Electricians open this cover to reach a meter's terminals, then shut and seal it. One design serves both ends of the meter, so make 100,000 a year.

Origin: centre of the meter's back; x across, y toward the terminal end, z forward. The housing is 45 wide, ends at y 50, and has its deck at z 42. A nose rises at y 22.5. Stay below z 55.

The housing's hinge block has side faces at x ±19.7 and 1.8 mm pivot holes at y 24.4, z 50.7. Grooves in its end face, y 26, lead over a lip 0.6 mm deep. A ridge on the deck, x ±17.6, y 28.3 to 33.3, rises to z 50.8. Two buttresses of the same height, x ±16.3 to ±20.95, y 33.2 to 35.2, stand behind the open cover's ears and keep its pivots in. Two lugs at x ±6.5, 5 wide, have tips 4 wide at y 49.3, z 44.2 to 44.5, sloped both ways. Sealing wire, 0.8 mm, enters the deck at x ±20, y 47.3.

It must open 90°, stay attached, and be flame-retardant to 55 °C.

The cover has to be its own hinge and its own catch, so it is moulded in PC-ABS V0 with 1.3 mm walls. Two ears, 2.6 mm thick, straddle the hinge block and carry 1.6 mm pivots that reach 1 mm into it. The half that enters first is bevelled at 20° to ride over the lip; the square half stays behind it. When shut, a small lip on the inside sits about 0.3 mm behind the ridge, so the cover can't be pulled off its pivots.

The catch is a tab in the end wall, 24 mm wide and 1.1 mm thick, freed by two slits. Its windows snap over the lugs. As the cover swings, the tab bends about 0.45 mm at the windows' lower edge, 6.9 mm from the root. That is 1.5 × 1.1 × 0.45 / 6.9², roughly 1.6 % strain at the root, so repeated opening has to be tested.

The outer corners are notched down to z 46.1, and a 1.4 mm square hole there takes the sealing wire. One slide forms the tab, windows and slits.

CAD program (build123d, mm):

```python
"""Terminal cover."""

from math import radians, tan
from build123d import *

SIDE, END, DEPTH = 22.5, 50, 65.5
NOSE = 22.5  # DIN 43880 panel window
DECK_Z = 42
SKIRT = 1.3
EDGE_R = 0.3
DRAFT = 0.5
SHUT_OFF = 3
PLAY = 0.2
LEAN = tan(radians(DRAFT))
INNER_X = SIDE - SKIRT
LINE_W = 0.3
COVER_Z, COVER_T, COVER_CHAMFER, EAR_X, EAR_Y, EAR_R, FACE_Y = 52.3, 1.3, 1.2, 19.9, 22.8, 1.5, 27.1
NOTCH_X, NOTCH_Z, NOTCH_Y, NOTCH_FLOOR_Y = 19.2, 46.1, 41, 44.5
BLOCK_X = EAR_X - PLAY
SEAL_X, SEAL_Y, SEAL = 20, 47.3, 1.4
PIVOT_Y = 24.4
PIVOT_Z = 50.7
PIVOT_D = 1.6
PIVOT_IN = 1
PIVOT_LEAD = 20
DETENT_X = 6.5
DETENT_W = 5
DETENT_Y = 48.4
DETENT_Z = 43.3
TAB_W, TAB_T, TAB_ROOT, SLIT = 24, 1.1, 50.5, 1.1
STAY_T = 1.1
RIDGE_X = BLOCK_X - STAY_T - 1
RIDGE_Z = COVER_Z - COVER_T - PLAY
CUT = Mode.SUBTRACT


def both(half, middle=0):
    return middle - half, middle + half


def block(x, y, z, draft=DRAFT, mode=Mode.ADD, plane=Plane.XY):
    """A block over the ranges x and y at z[0], which narrows toward z[1]."""
    with BuildPart(mode=Mode.PRIVATE) as tapered:
        with BuildSketch():
            Rectangle(x[1] - x[0], y[1] - y[0])
        extrude(amount=abs(z[1] - z[0]), taper=draft)
    foot = Pos(sum(x) / 2, sum(y) / 2, z[0]) * Rot(0 if z[1] > z[0] else 180, 0, 0)
    add(plane * foot * tapered.part, mode=mode)


def prism(plane, points, span, mode=Mode.ADD):
    """A polygon on a plane, extruded over a span of its normal."""
    with BuildSketch(plane.offset(span[0])) as section:
        Polygon(*points, align=None)
    return extrude(section.sketch, span[1] - span[0], dir=plane.z_dir, mode=mode)


def side_edges(part):
    faces = part.faces().sort_by(Axis.X)
    return faces[0].outer_wire().edges() + faces[-1].outer_wire().edges()


def cover_profile(inset=0):
    lean = (COVER_Z - DECK_Z) * LEAN
    with BuildSketch(Plane.YZ) as profile:
        Polygon((EAR_Y, DECK_Z), (END + 1, DECK_Z), (END + 1, NOTCH_Z - inset), (NOTCH_FLOOR_Y - 0.6 * inset, NOTCH_Z - inset),
                (NOTCH_Y - 0.6 * inset, COVER_Z - inset), (EAR_Y + lean, COVER_Z - inset), align=None)
        fillet(profile.vertices().sort_by(Axis.X)[:4], EAR_R)
    return profile.sketch


def cover_form(inset=0, start=NOSE):
    """The cover as a solid or, inset by its wall, the room under it."""
    with BuildPart() as middle:
        block(both(NOTCH_X - inset), (NOTCH_Y - 4, END - inset), (DECK_Z, COVER_Z - inset))
        chamfer(middle.edges().group_by(Axis.Z)[-1].sort_by(Axis.Y)[-1], COVER_CHAMFER - 0.6 * inset)
        fillet([e for e in middle.edges() if abs(e.center().X) > 1 and e.center().Z > DETENT_Z], 0.5)
    with BuildPart() as form:
        extrude(cover_profile(inset), SIDE, both=True)
        block(both(SIDE - inset), (start, END - inset), (DECK_Z, DEPTH), mode=Mode.INTERSECT)
        if not inset:
            fillet(side_edges(form), EDGE_R)
        add(middle.part)
    return form.part


def cover_room():
    """The hollow of the cover and the gap between its ears, up to the pivots."""
    flare = (PIVOT_Z - DECK_Z) * tan(radians(SHUT_OFF))
    with BuildPart() as room:
        add(cover_form(COVER_T, FACE_Y - 0.5))
        block(both(EAR_X + flare), (NOSE - 3, FACE_Y + flare), (DECK_Z, PIVOT_Z), SHUT_OFF)
        prism(Plane.YZ, [(PIVOT_Y, DECK_Z), (FACE_Y + 1, DECK_Z), (FACE_Y + 1, DECK_Z + 1)], both(INNER_X))  # clears the buttresses
    return room.part


with BuildPart() as cover:
    add(cover_form())
    add(cover_room(), mode=CUT)
    block(both(EAR_X), (NOSE, FACE_Y), (PIVOT_Z, DEPTH), 0, CUT)
    skin = Pos(0, 0, 1) * cover_profile() - Pos(0, 0, -LINE_W) * cover_profile()
    for x in both(INNER_X):  # grooves for looks, in line with the seams in the front of the nose
        extrude(Pos(x) * skin, LINE_W / 2, both=True, mode=CUT)
    for x in both(SEAL_X):
        block(both(SEAL / 2, x), both(SEAL / 2, SEAL_Y), (DECK_Z, COVER_Z), 0, CUT)
    for x in both(DETENT_X):  # detent windows
        block(both(DETENT_W / 2, x), (DETENT_Y, END), (DETENT_Z + 0.3, DETENT_Z + 2), 0, CUT)
    for x in both((TAB_W + SLIT) / 2):  # slits leave them in a thin sprung tab
        block(both(SLIT / 2, x), (DETENT_Y, END + 1), (DECK_Z, TAB_ROOT), mode=CUT)
    y = END - COVER_T + TAB_T
    prism(Plane.YZ, [(y, DECK_Z), (y, TAB_ROOT - PLAY), (END, TAB_ROOT + PLAY), (END, DECK_Z)], both((TAB_W + SLIT) / 2), CUT)
    # A lip behind the shell's ridge keeps the shut cover on its pivots
    block(both(RIDGE_X / 2), (FACE_Y, FACE_Y + 1), (COVER_Z - COVER_T, RIDGE_Z - 0.8))
    with BuildPart():  # pivots, bevelled on the half that goes in first
        with BuildSketch(Plane.YZ.offset(BLOCK_X - PIVOT_IN)):
            with Locations((PIVOT_Y, PIVOT_Z)):
                Circle(PIVOT_D / 2)
        extrude(amount=PIVOT_IN + 0.7)
        split(bisect_by=Plane(Pos(BLOCK_X - PIVOT_IN, PIVOT_Y) * Rot(0, 0, PIVOT_LEAD) * Plane.YZ.location))
        mirror(about=Plane.YZ)

result = cover.part
```
